We need the running frame of a small push-together toy truck, 300,000 a year, black. In mm: x from the middle, y rearward from the front axle, z from the floor.

- Wheels: axles at y 0 and 30.7, z 7.15. Each bore is 5.0 from x 10.3, narrows to 3.3 at x 14.7 to 15.3, then opens to 4.1. Load 25 N each, at x 13.9.
- Front body: sits at z 14.8; two pegs, 3.14 (x) by 2.8, 3 long, at x 0, y ±4.5.
- Tipping bed: 2.2 studs point inward at y 36, z 13.6, tips at x ±6.14. Lowered, it rests at z 14.8, y 10 to 12; a hand's 50 N also presses its underside, at z 14.95, y 30 to 32.5, onto the frame. Slots in its floor, at x ±4.7 to 7.1, y 33.6 to 37.9, leave room above the pivot. Tipped 45 degrees, two feet at x ±7.2 to 8.5 push forward at y 30.1, 4.7 to 6.2 below the pivot, 31 N each.
- Two springy leaves hang from the bed at x ±2.98, y 34.2 to 37.8, down to z 7.5. Use them to hold it at both ends.

Children assemble it by hand.

The front body, the bed and the wheels all join this piece, so it has to be stiff at the axles and springy at the joints. Injection-moulded ABS does both.

The mould parts at axle height and forms four split pins with upright slits. Each has a 4.75 journal and a 3.8 barb, whose prongs close by 0.25 to pass the 3.3 neck. The slit ends at x 10.9, so the root stays solid; 25 N gives about 11 MPa there.

A cross box behind the front wheels carries the lowered bed. A narrow beam joins it to the rear axle housing. Behind the rear axle, two side plates thin to ears about 1.1 thick, which spring aside for the studs. Their eyes are 2.4.

The bed's feet, on stop horns, swing into notches in the rear housing's ends and stop on their front faces at y 30.1. Pips on the beam lift the leaves by 0.35 in mid-travel and keep them bent at both ends.

The front body's pegs enter 3.0 sockets in slit bosses, which open sideways instead of yielding.

The part in CadQuery (millimetres):

```python
"""Chassis. Frame, tanks and both axles in one tub, cored from above."""

from math import cos, hypot, radians, sin, tan
import cadquery as cq

WALL = 1.2
CORED_WALL = 1.3  # at the mouth of a pocket whose wall thins with the draft
RIB = 1.0
DRAFT = 1  # degrees, on show faces and deep cores
CORE_DRAFT = 2  # degrees, in pockets
SHUT_DRAFT = 3  # degrees, where the mould's halves shut on each other
CORNER_R = 0.5  # upright inside corners
ROOT_R = 0.35  # where a wall or boss meets its floor
EDGE = 0.35  # with GAP, the bevel along the top of the beam's flange
RELIEF = 0.35  # depth of the lower step in the tanks' panels
GAP = 0.1  # between faces that must not touch
RUNNING_PLAY = 0.25  # across a pin in its bore
REACH = 50  # far enough to pass through the whole truck
SOCKET_D, BOSS_D, BOSS_SLIT = 3.0, 5.0, 1.0
PEG_LENGTH = 3.0
PEG_DRAFT = 0.5
LEAD_IN = 0.3
WHEEL_D = 14.3
WHEELBASE = 30.7
AXLE_Z = WHEEL_D / 2
HUB_BORE_D, NECK_BORE_D, NECK_LENGTH, BORE_CONE = 5.0, 3.3, 0.6, 35
END_FLOAT = 0.4
JOURNAL_D, NECK_D = HUB_BORE_D - RUNNING_PLAY, NECK_BORE_D - RUNNING_PLAY
BARB_WIDTH, BARB_FLATS = 3.8, 2.7
BARB_X, SLIT_ROOT_X, PIN_ROOT_R = 15.5, 10.9, 0.3
PIN_TIP_X, PIN_CHAMFER = 16.6, 0.2
PIN_SLIT = 0.9
THRUST_D, THRUST_X = 6.4, (9.0, 10.1)  # the collar on which the hub's end runs
CONE_LENGTH = (HUB_BORE_D - NECK_BORE_D) / 2 / tan(radians(BORE_CONE))
FRAME_TOP, FRAME_HALF = 14.8, 7.0
FRAME_FRONT = -7.8
BODY_PEGS_Y = (-4.5, 4.5)
HOUSING_D, HOUSING_END_X = 6.8, 9.8
HOUSING_KNEE, HOUSING_TOP, HOUSING_FLAT = 8.8, 9.5, 4.2  # its square shoulders and flat top
WELL_HALF, WELL_FLOOR = 1.6, 5.4  # the coring of the front housing
WEB_Y, WEB_TOP = (28.7, 30.1), (12.6, 10.8)  # the cross wall on the cored rear housing; its top at beam and plate
TANK_HALF, TANK_Y, TANK_CORNER = 11.8, (7.7, 14.8), 0.7
TANK_BEVEL = (1.4, 0.75)  # across and up, along its lower edge
TANK_PANEL_Y = (9.4, 13.4)
TANK_PANEL_TOP = 13.6
TANK_PANELS = [(9.6, RELIEF), (11.7, 0.55)]  # foot and depth of each step
BEAM_HALF, BEAM_TOP = 2.8, 14.4
BEAM_RIB_Y, BEAM_END, BEAM_WALL, BEAM_CHAMFER = 22.5, 35.4, 1.5, 0.5
FLANGE_HALF, FLANGE_TOP = 3.2, 8.4
PLATE_THICK, PLATE_FRONT, PLATE_TOE_Z = 1.5, 25.2, 8.5
PLATE_SLOT_Y, PLATE_SLOT_TOP = (26.3, WHEELBASE - HOUSING_D / 2), 10.9
PLATE_STEP, HAUNCH = 0.15, 0.6  # by which the strip ahead of the slot is set back, and the blend onto the housing
PLATE_TOP = 14.85  # a hand on the lowered bed bears here
PIVOT_Y, PIVOT_Z = 36.0, 13.6
TIP_ANGLE = 45
EYE_D = 2.4
EAR_R, EAR_THICK = 2.65, 1.35
EAR_LEAD_IN = (0.55, 0.9)
HORN_REACH = (4.7, 6.2)
NOTCH_X, HORN_ROOM = 8.75, 0.3  # the notch's outer wall, and the room under the horn
LEAF_X = (2.85, 4.15)
PIP_ARM = 5.2  # from the pivot
PIP_LIFT, PIP_SLOPE = 0.35, 30  # how far a pip bends its leaf, and the angle of its flank
BED_BOTTOM = 15.3
RAMP_RISE = 0.8
SIDES = (-1, 1)


def lean(height, angle=DRAFT):
    """How far a face at that angle leans over a height."""
    return height * tan(radians(angle))


def across(half, middle=0):
    return middle - half, middle + half


def inside(span, wall):
    return span[0] + wall, span[1] - wall


def both_sides(points):
    """The points of one half, followed by their mirror images."""
    return points + [(-u, v) for u, v in reversed(points)]


def plan(z):
    return cq.Workplane("XY", origin=(0, 0, z))


def front(y):
    return cq.Workplane("XZ", origin=(0, y, 0))


def side(x=0):
    return cq.Workplane("YZ", origin=(x, 0, 0))


def rectangle(x, y, z, radius=0):
    """A level sketch that spans x and y at a height."""
    sketch = cq.Sketch().rect(abs(x[1] - x[0]), abs(y[1] - y[0]))
    if radius:
        sketch = sketch.vertices().fillet(radius)
    return sketch.moved(cq.Location(cq.Vector(sum(x) / 2, sum(y) / 2, z)))


def outline(workplane, points):
    """A closed wire through points; a point in a list of its own is the middle of an arc."""
    path, middle = workplane.moveTo(*points[0]), None
    for point in points[1:] + points[:1]:
        if isinstance(point, list):
            middle = point[0]
        elif middle:
            path, middle = path.threePointArc(middle, point), None
        else:
            path = path.lineTo(*point)
    return path.close()


def block(x, y, z, draft=DRAFT, radius=0):
    """A drafted block that is x by y at z[0] and narrows toward z[1]."""
    shrink = lean(abs(z[1] - z[0]), draft)
    wide = rectangle(x, y, z[0], radius and radius + shrink)
    narrow = rectangle(inside(sorted(x), shrink), inside(sorted(y), shrink), z[1], radius)
    return cq.Workplane("XY").placeSketch(wide, narrow).loft(ruled=True)


def pocket(x, y, z, draft=CORE_DRAFT):
    """The room that a core leaves, from its mouth at z[0] down to its rounded floor at z[1]."""
    return block(x, y, z, draft, CORNER_R).faces("<Z").edges().fillet(ROOT_R)


def boss(height):
    """A drafted boss along z, with a rounded root."""
    r, sag = BOSS_D / 2, ROOT_R * (1 - cos(radians(45)))
    profile = [(0, 0), (r + ROOT_R, 0), [(r + sag, sag)], (r, ROOT_R), (r - lean(height), height), (0, height)]
    return outline(front(0), profile).revolve(360, (0, 0, 0), (0, 1, 0))


def socket(depth, slits):
    """The room for a peg, along z from its mouth: a lead-in, a straight seat, draft beyond it, and slits through the boss at these angles."""
    part = (
        plan(0).circle(SOCKET_D / 2).extrude(PEG_LENGTH)
        .union(plan(PEG_LENGTH).circle(SOCKET_D / 2).extrude(depth - PEG_LENGTH, taper=CORE_DRAFT))
        .union(cq.Workplane(obj=cq.Solid.makeCone(SOCKET_D / 2 + LEAD_IN, SOCKET_D / 2 - LEAD_IN, 2 * LEAD_IN)))
    )
    for angle in slits:
        slit = block((0, BOSS_D / 2 + RIB), across(BOSS_SLIT / 2 + lean(depth, PEG_DRAFT)), (0, depth), PEG_DRAFT)
        part = part.union(slit.rotate((0, 0, 0), (0, 0, 1), angle))
    return part


def split_pin():
    """The snap pin at the left end of an axle: journal, neck and barb, slit into two prongs."""
    throat = BARB_X - END_FLOAT - NECK_LENGTH - GAP
    flat, nose = BARB_FLATS / 2, PIN_TIP_X - PIN_CHAMFER
    flats = [(0, -flat), (nose, -flat), (PIN_TIP_X + GAP, GAP + PIN_CHAMFER - flat), (PIN_TIP_X + GAP, flat - PIN_CHAMFER - GAP), (nose, flat), (0, flat)]
    barb = (
        side(BARB_X).slot2D(BARB_WIDTH, NECK_D).extrude(PIN_TIP_X - BARB_X)
        .faces(">X").edges().chamfer(PIN_CHAMFER)
        .intersect(outline(front(0), flats).extrude(BARB_WIDTH, both=True))
    )

    root, journal, sag = THRUST_X[1], JOURNAL_D / 2, PIN_ROOT_R * (1 - cos(radians(45)))
    profile = [(root, 0), (root, journal + PIN_ROOT_R), [(root + sag, journal + sag)], (root + PIN_ROOT_R, journal),
               (throat - CONE_LENGTH, journal), (throat, NECK_D / 2), (BARB_X, NECK_D / 2), (BARB_X, 0)]
    part = outline(plan(0), profile).revolve(360, (0, 0, 0), (1, 0, 0)).union(barb)
    for way in SIDES:
        part = part.cut(block((SLIT_ROOT_X, REACH), across(PIN_SLIT / 2), (0, way * JOURNAL_D), -DRAFT, ROOT_R))
    mouth = [(PIN_SLIT / 2 - PIN_CHAMFER, nose - PIN_CHAMFER), (PIN_SLIT / 2 + 2 * PIN_CHAMFER, PIN_TIP_X + PIN_CHAMFER)]
    return part.cut(outline(plan(0), [(x, y) for y, x in both_sides(mouth)]).extrude(JOURNAL_D, both=True))


def axle():
    """An axle housing along x, round below and square-shouldered above, with a thrust collar and a pin at each end."""
    r, knee = HOUSING_D / 2, HOUSING_KNEE - AXLE_Z
    section = both_sides([(r, 0), (r - lean(knee), knee), (HOUSING_FLAT / 2, HOUSING_TOP - AXLE_Z)]) + [[(0, -r)]]
    half = (
        outline(side(), section).extrude(HOUSING_END_X)
        .union(side(THRUST_X[0]).circle(THRUST_D / 2).extrude(THRUST_X[1] - THRUST_X[0]))
        .union(split_pin())
    )
    return half.union(half.mirror("YZ"))


def tanks():
    """The cross box behind the front wheels, with a stepped panel in each end."""
    (y0, y1), (under, up) = TANK_Y, TANK_BEVEL
    shape = both_sides([(TANK_HALF - TANK_CORNER, y0), (TANK_HALF, y0 + TANK_CORNER), (TANK_HALF, y1)])
    section = both_sides([(TANK_HALF - under, AXLE_Z), (TANK_HALF, AXLE_Z + up), (TANK_HALF, FRAME_TOP)])
    part = (
        outline(plan(AXLE_Z), shape).extrude(FRAME_TOP - AXLE_Z, taper=DRAFT)
        .intersect(outline(front(0), section).extrude(REACH, both=True))
    )
    for way in SIDES:
        for foot, depth in TANK_PANELS:
            panel = (
                cq.Workplane("YZ", origin=(way * TANK_HALF, sum(TANK_PANEL_Y) / 2, (foot + TANK_PANEL_TOP) / 2))
                .rect(TANK_PANEL_Y[1] - TANK_PANEL_Y[0], TANK_PANEL_TOP - foot)
                .extrude(-way * depth)
            )
            part = part.cut(panel)
    return part


def plate_face(z):
    """The x of the left side plate's outer face at a height."""
    return FRAME_HALF - lean(z - AXLE_Z)


def plate_slot():
    """The room of the slot in a side plate and under its toe, as a profile seen from the side."""
    slot_front, slot_rear = PLATE_SLOT_Y
    ahead, draw = PLATE_FRONT - WALL, lean(PLATE_SLOT_TOP - AXLE_Z)
    return [(slot_rear, AXLE_Z), (slot_rear - draw, PLATE_SLOT_TOP), (slot_front, PLATE_SLOT_TOP), (slot_front - lean(PLATE_SLOT_TOP - PLATE_TOE_Z), PLATE_TOE_Z),
            (ahead, PLATE_TOE_Z), (ahead - lean(PLATE_TOE_Z - AXLE_Z, SHUT_DRAFT), AXLE_Z)]


def side_plate():
    """The left plate on the rear axle, with the ear that takes the bed's stud."""
    lead_across, lead_down = EAR_LEAD_IN
    top, inner = PIVOT_Z + EAR_R, FRAME_HALF - PLATE_THICK
    profile = [(PLATE_FRONT, PLATE_TOP), (PLATE_FRONT, AXLE_Z), (PIVOT_Y + EAR_R + lean(PIVOT_Z - AXLE_Z), AXLE_Z), (PIVOT_Y + EAR_R, PIVOT_Z),
               (PIVOT_Y, PLATE_TOP)]
    part = (
        outline(side(), profile).extrude(FRAME_HALF)
        .union(side().moveTo(PIVOT_Y, PIVOT_Z).circle(EAR_R).extrude(FRAME_HALF))
        .cut(side().moveTo(PIVOT_Y, PIVOT_Z).circle(EYE_D / 2).extrude(FRAME_HALF))
        .intersect(block((inner, FRAME_HALF), (PLATE_FRONT, REACH), (AXLE_Z, top + 1)))
    )

    # The slot, and the strip ahead of it, which is set back
    part = part.cut(outline(side(), plate_slot()).extrude(REACH))
    part = part.cut(block((FRAME_HALF - PLATE_STEP, REACH), (0, PLATE_SLOT_Y[0]), (AXLE_Z, top), -DRAFT))

    # A small haunch between the plate and the housing's top
    haunch = [(inner + WALL / 2, HOUSING_TOP), (FRAME_HALF + HAUNCH, HOUSING_TOP), (inner + WALL / 2, HOUSING_TOP + HAUNCH + PLATE_THICK - WALL / 2)]
    part = part.union(outline(front(0), haunch).extrude(-REACH).intersect(block(across(REACH), WEB_Y, (AXLE_Z, FRAME_TOP))))

    # The ear is thinner than the plate, and has a lead-in on top
    part = part.cut(block((0, FRAME_HALF - EAR_THICK), (WEB_Y[1], REACH), (AXLE_Z, top + 1), -DRAFT))
    lead_in = [(plate_face(top) - lead_across, top), (plate_face(top) + lead_across, top - 2 * lead_down), (REACH, top)]
    return part.cut(outline(front(PIVOT_Y), lead_in).extrude(EAR_R, both=True))


def horn_notch():
    """The room in the rear housing's left end through which a stop horn swings. It is open to the rear."""
    wall, rear = WEB_Y[1], WHEELBASE + HOUSING_D / 2 + WALL
    radius = hypot(PIVOT_Y - wall, HORN_REACH[1]) + HORN_ROOM
    low = PIVOT_Z - radius
    x = (FRAME_HALF, NOTCH_X + lean(AXLE_Z - low, SHUT_DRAFT))
    return (
        block(x, (wall, rear), (AXLE_Z, low), SHUT_DRAFT)
        .intersect(side().moveTo(PIVOT_Y, PIVOT_Z).circle(radius).extrude(HOUSING_END_X))
        .union(block(x, (wall, rear), (AXLE_Z, FRAME_TOP), -DRAFT))
    )


def trough(x, shelf, rear):
    """A room behind the rear housing's cross wall, x wide at the axle. Its floor follows the housing's outside, then runs back as a shelf."""
    r, depth = HOUSING_D / 2 - CORED_WALL, HOUSING_D / 2
    section = [(WHEELBASE - r, AXLE_Z), [(WHEELBASE, AXLE_Z - r)], (WHEELBASE + r, AXLE_Z)]
    section += [(WHEELBASE + r + lean(shelf - AXLE_Z), shelf)] if shelf > AXLE_Z else []
    section += [(REACH, shelf), (REACH, FRAME_TOP), (WHEELBASE - r, FRAME_TOP)]
    room = block(inside(x, lean(depth)), inside((WEB_Y[1], rear), lean(depth)), (AXLE_Z - depth, FRAME_TOP), -DRAFT, CORNER_R)
    return outline(side(), section).extrude(REACH, both=True).intersect(room)


def leaf_face(z):
    """The x of the left leaf's inner face at a height."""
    return LEAF_X[0] + lean(BED_BOTTOM + RAMP_RISE - z)


def pip():
    """The left pip: a blunt cone on the beam's side, drawn down to the parting."""
    y, z = PIVOT_Y - PIP_ARM * sin(radians(TIP_ANGLE / 2)), PIVOT_Z - PIP_ARM * cos(radians(TIP_ANGLE / 2))
    root, crest = BEAM_HALF - GAP, leaf_face(z) + PIP_LIFT
    radius = GAP + (crest - root) / tan(radians(PIP_SLOPE))
    cone = cq.Solid.makeCone(radius, GAP, crest - root, cq.Vector(root, y, z), cq.Vector(1, 0, 0))
    profile = [(root, y - radius), (crest, y - GAP), (crest, y + GAP), (root, y + radius)]
    return cq.Workplane(obj=cone).union(outline(plan(z), profile).extrude(AXLE_Z - z))


floor = AXLE_Z + WALL
inner, beam_inner = FRAME_HALF - CORED_WALL, BEAM_HALF - CORED_WALL
between_plates = across(FRAME_HALF - PLATE_THICK / 2)

# Axles; between the side plates the rear housing is a half round
front_axle = axle().translate((0, 0, AXLE_Z))
chassis = front_axle.union(front_axle.translate((0, WHEELBASE, 0)))
chassis = chassis.cut(block(between_plates, (PLATE_FRONT, REACH), (AXLE_Z, FRAME_TOP)))

# Front box, tanks, and the beam with its flange
chassis = chassis.union(block(across(FRAME_HALF), (FRAME_FRONT, TANK_Y[0] + WALL), (AXLE_Z, FRAME_TOP), radius=CORNER_R))
chassis = chassis.union(tanks())
beam_front = TANK_Y[1] - WALL
beam = block(across(BEAM_HALF), (beam_front, BEAM_END), (AXLE_Z, BEAM_TOP))
beam = beam.faces(">Z").edges("|Y").chamfer(BEAM_CHAMFER)  # leads the brake's leaves on
chassis = chassis.union(beam)
flange = [(FLANGE_HALF, AXLE_Z), (FLANGE_HALF - lean(FLANGE_TOP - AXLE_Z), FLANGE_TOP - EDGE - GAP), (FLANGE_HALF - EDGE - GAP, FLANGE_TOP)]
chassis = chassis.union(outline(front(beam_front), both_sides(flange)).extrude(beam_front - sum(WEB_Y) / 2))

# The rear housing's cross wall, which rises toward the beam, and the troughs that core it
web = [(between_plates[1], AXLE_Z), (between_plates[1], WEB_TOP[1]), (BEAM_HALF - WALL / 2, WEB_TOP[0])]
chassis = chassis.union(
    outline(front(0), both_sides(web)).extrude(-REACH)
    .intersect(block(across(REACH), WEB_Y, (AXLE_Z, FRAME_TOP)))
)
chassis = chassis.cut(trough(across(BEAM_HALF - BEAM_WALL), floor, BEAM_END - BEAM_WALL))

# On each side a trough, and a notch for the stop horn that lets the ear bend; then the side plate and the brake's pip
for left in (trough((BEAM_HALF, FRAME_HALF - EAR_THICK), AXLE_Z, REACH), horn_notch()):
    chassis = chassis.cut(left).cut(left.mirror("YZ"))
for left in (side_plate(), pip()):
    chassis = chassis.union(left).union(left.mirror("YZ"))

# Coring of box, tanks and beam
tank_y, tank_end = inside(TANK_Y, CORED_WALL), TANK_HALF - WALL - TANK_PANELS[-1][1]
pockets = [(across(inner), (FRAME_FRONT + CORED_WALL, TANK_Y[0]), (FRAME_TOP, floor)),
           (across(beam_inner), tank_y, (FRAME_TOP, floor)),
           (across(beam_inner), (TANK_Y[1], BEAM_RIB_Y - RIB / 2), (BEAM_TOP, floor)),
           (across(beam_inner), (BEAM_RIB_Y + RIB / 2, WEB_Y[0]), (BEAM_TOP, floor))]
pockets += [((way * (beam_inner + RIB), way * tank_end), tank_y, (FRAME_TOP, floor)) for way in SIDES]

# Wells that core the front housing
pockets += [(across(inner), across(WELL_HALF), (FRAME_TOP, WELL_FLOOR))]
pockets += [((way * (FRAME_HALF + GAP), way * NOTCH_X), across(WELL_HALF), (HOUSING_TOP, WELL_FLOOR)) for way in SIDES]
for room in pockets:
    chassis = chassis.cut(pocket(*room))

# Bosses for the front body's pegs. They join the end walls and are slit toward the axle; low ribs tie them to the sides
chassis = chassis.union(block(across(WALL / 2), (BODY_PEGS_Y[1], TANK_Y[0] + WALL / 2), (floor, FRAME_TOP)))
for y in BODY_PEGS_Y:
    peg_room = socket(FRAME_TOP - floor, [90 if y > 0 else -90]).rotate((0, 0, 0), (1, 0, 0), 180)
    chassis = (
        chassis.union(block(across(inner + WALL / 2), across(WALL / 2, y), (floor, floor + 2 * RIB)))
        .union(boss(FRAME_TOP - floor).translate((0, y, floor)))
        .cut(peg_room.translate((0, y, FRAME_TOP)))
    )

result = chassis
```
